Behind the elbow of a welding robot is a service opening for a motor, its belt and the wrist plugs. Design its cover, for 400 robots a year. The opening lies in a flat face: with heights from the elbow axis and widths from the arm's mid-plane, it runs from 36 to 237 mm high and 66 mm to each side. The face itself runs from −36 to 247 mm and at least 82 mm to each side, and has M5 threads, 10 deep, at heights 15, 95 and 187, 73.5 mm to each side. The motor's round end, 54 mm across and centred at height 197, stands 13 mm out of the face and shifts 5 mm when the belt is set. Dust and spatter must stay out.

The motor stands 13 mm proud, so a flat lid will not do. I make a shallow tray, sand cast in A356, and mill its rim and screw seats.

It is 28 mm deep with a 5 mm back, which leaves 23 mm inside, or nearly 10 mm behind the motor. The rim runs from height −22 to 244 and 81 mm to each side, so it stays on the flat face all round. The lower end slopes in by 38 mm over the depth, which gives the tray a chamfered lower edge.

Six M5 screws clamp through 8 mm at the rim. Inside, each has a boss of 10 mm radius. Outside, its head lies in a scallop 12.7 mm wide that opens through the edge, so the heads stay within the outline and a key goes straight in. Sealant on the rim closes the joint.

The model, in build123d:

```python
"""Rear cover, lying on its rim: x is the height from the elbow axis, y the width from the arm's mid-plane, and z the depth out from the elbow's flat face."""

import math
from typing import NamedTuple
from build123d import *

DRAFT = math.tan(math.radians(1.5))  # on cast walls
STOCK = 3  # cast on where a face is machined
CLEAR = {3: 3.4, 4: 4.5, 5: 5.5, 6: 6.6, 8: 9, 10: 11, 12: 13.5, 16: 18}
SINK = {3: 6.5, 4: 8, 5: 10, 6: 11}  # counterbores
REAR_H, REAR_Y, REAR_Z, REAR_GRIP = 28, (-22, 244), 81, 8
REAR_SCREWS = [(y, s * 73.5) for y in (15, 95, 187) for s in (-1, 1)]


def oblong(x0, x1, y0, y1, r):
    """The corner discs of a rounded rectangle."""
    return [(x0 + r, y0 + r, r), (x1 - r, y0 + r, r), (x1 - r, y1 - r, r), (x0 + r, y1 - r, r)]


def grown(discs, by):
    return [(x, y, r + by) for x, y, r in discs]


def arcs(discs):
    """Start, middle and end of each arc of a band laid anticlockwise round discs (x, y, r); a negative r is a hollow."""
    ways = [math.atan2(b[1] - a[1], b[0] - a[0]) - math.acos((a[2] - b[2]) / math.dist(a[:2], b[:2])) for a, b in zip(discs, discs[1:] + discs[:1])]
    out = []
    for k, (x, y, r) in enumerate(discs):
        sweep = (ways[k] - ways[k - 1]) % math.tau - (math.tau if r < 0 else 0)
        out.append([(x + r * math.cos(a), y + r * math.sin(a)) for a in (ways[k - 1], ways[k - 1] + sweep / 2, ways[k])])
    return out


def outline(discs, z=0, plane=Plane.XY):
    """The face inside that band."""
    if len(discs) == 1:
        return plane * Face(Wire.make_circle(discs[0][2], Plane((*discs[0][:2], z))))
    bends = [[(*p, z) for p in bend] for bend in arcs(discs)]
    return plane * Face(Wire([e for a, b in zip(bends, bends[1:] + bends[:1]) for e in (Edge.make_three_point_arc(*a), Edge.make_line(a[2], b[0]))]))


def tapered(levels, plane=Plane.XY, rounds=(0, 0)):
    """A solid through levels (z, discs), with its first and last edge rounded."""
    solid = Solid.make_loft([outline(discs, z, plane).outer_wire() for z, discs in levels], ruled=True)
    for (z, _), r in zip((levels[0], levels[-1]), rounds):
        if r:
            solid = solid.fillet(r, [e for e in solid.edges() if all(abs(plane.to_local_coords(e @ t).Z - z) < 1e-4 for t in (0, 0.5))])
    return solid


def drafted(discs, z0, z1, parting=None, plane=Plane.XY, rounds=(0, 0), slope=DRAFT):
    """A cast prism from z0 to z1 that is widest at the parting (z0 if none is given)."""
    heights = [z0, z1] if parting is None else [z0, parting, z1]
    return tapered([(z, grown(discs, -slope * abs(z - heights[-2]))) for z in heights], plane, rounds)


def eased(points):
    """A polygon's corners, with those that carry a third number chamfered by it."""
    out = []
    for before, p, after in zip(points[-1:] + points[:-1], points, points[1:] + points[:1]):
        out += [tuple(p[i] + (q[i] - p[i]) * p[2] / math.dist(p[:2], q[:2]) for i in (0, 1)) for q in (before, after)] if len(p) > 2 else [p]
    return out


def section(points, plane=Plane.XY):
    """Half a section (radius, height), to revolve about the plane's normal."""
    return plane * Face(Wire.make_polygon([(r, 0, z) for r, z in eased(points)]))


def round_body(points, plane=Plane.XY):
    return Solid.revolve(section(points, plane), 360, Axis(plane.origin, plane.z_dir))


def facing(way, at, centre=(0, 0)):
    """A plane that looks along +X, -Z and so on, at that coordinate. Its x and y are the other two axes in order; y turns round where the hand demands it."""
    k = "XYZ".index(way[1])
    origin, normal = list(centre), [0, 0, 0]
    origin.insert(k, at)
    normal[k] = 1 if way[0] == "+" else -1
    return Plane(origin, x_dir=(0, 1, 0) if k == 0 else (1, 0, 0), z_dir=normal)


class Holes(NamedTuple):
    """A pattern of holes under a face; tapped if it has a pitch."""
    face: Plane
    points: list
    d: float
    depth: float
    pitch: float = 0
    through: bool = False
    sink: tuple = ()  # counterbore: diameter, how far it reaches above the face
    on: float = 0  # depth of a drill that runs on into a chamber or a cross hole
    reamed: bool = False

    @property
    def core(self):
        return round(self.d - self.pitch + 0.01, 1) if self.pitch else self.d

    @property
    def drilled(self):
        return self.on or self.depth + (0 if self.through else 3 * self.pitch)

    def places(self, lift=0):
        return [self.face.location * Pos(x, y, lift) for x, y in self.points]


def clear(face, points, m, depth, sunk=0):
    return Holes(face, points, CLEAR[m], depth, 0, True, (SINK[m], sunk) if sunk else ())


def drill(*patterns):
    """Cuts the patterns into the part that is being built."""
    tools = []
    for h in patterns:
        r, core, top = h.d / 2, h.core / 2, h.sink[1] if h.sink else 1.5
        mouth = [(0, top), (h.sink[0] / 2, top), (h.sink[0] / 2, 0), (r, 0)] if h.sink else [(0, top), (r, top)]
        under = [(core, -h.depth), (core, -h.drilled)] if h.drilled > h.depth else []
        tool = round_body(mouth + [(r, -h.depth)] + under + [(0, -h.drilled - (0 if h.through else 0.6 * core))])
        tools += [tool.moved(place) for place in h.places()]
    add(tools, mode=Mode.SUBTRACT)


def shave(face, discs, height=2 * STOCK):
    """Mills away all that stands over a face, inside the band round the discs."""
    extrude(outline(discs, 0, face), height, dir=face.z_dir, mode=Mode.SUBTRACT)


class Cover(NamedTuple):
    outside: list  # levels (z, discs) from the seat up
    inside: list
    edge: float
    screws: Holes
    boss: float = 0
    notch: float = 0  # width of the scallops that the screws' heads lie in


def rear_edge(y0, y1, inset, r):
    return oblong(y0 + inset, y1 - inset, -REAR_Z + inset, REAR_Z - inset, r)


REAR_COVER = Cover([(0, rear_edge(*REAR_Y, 0, 12)), (REAR_H, rear_edge(REAR_Y[0] + 36, REAR_Y[1] - 6, 2, 11))],
                   [(0, rear_edge(REAR_Y[0] + 4, REAR_Y[1], 5.5, 8)), (REAR_H - 5, rear_edge(REAR_Y[0] + 34, REAR_Y[1] - 5, 7, 7))], 5,
                   clear(facing("+Z", REAR_GRIP), REAR_SCREWS, 5, REAR_GRIP), 10, 12.7)


def cover_body(cover):
    """The casting's outside, with stock on its rim."""
    return tapered([(-STOCK, grown(cover.outside[0][1], -0.1)), *cover.outside], rounds=(0, cover.edge))


def cover_room(cover):
    """Its hollow, which leaves a boss for each screw."""
    with BuildPart() as room:
        add(tapered([(-STOCK, grown(cover.inside[0][1], 0.2)), *cover.inside], rounds=(0, 3)))
        if cover.boss:
            add([drafted([(x, y, cover.boss)], -STOCK - 1, cover.inside[-1][0] + 1, slope=-DRAFT) for x, y in cover.screws.points], mode=Mode.SUBTRACT)
    return room.part


def notches(cover):
    """Each scallop runs from its screw square out of the rim."""
    rim = outline(cover.outside[0][1]).outer_wire()
    return [(p, tuple(rim.closest_points((*p, 0))[0])[:2]) for p in cover.screws.points] if cover.notch else []


cover = REAR_COVER

with BuildPart() as tray:
    add(cover_body(cover))
    add(cover_room(cover), mode=Mode.SUBTRACT)
    split(bisect_by=Plane.XY)
    for screw, rim in notches(cover):
        shave(cover.screws.face, [(*screw, cover.notch / 2), (*rim, cover.notch / 2)], cover.outside[-1][0])
    drill(cover.screws)

result = tray.part
```
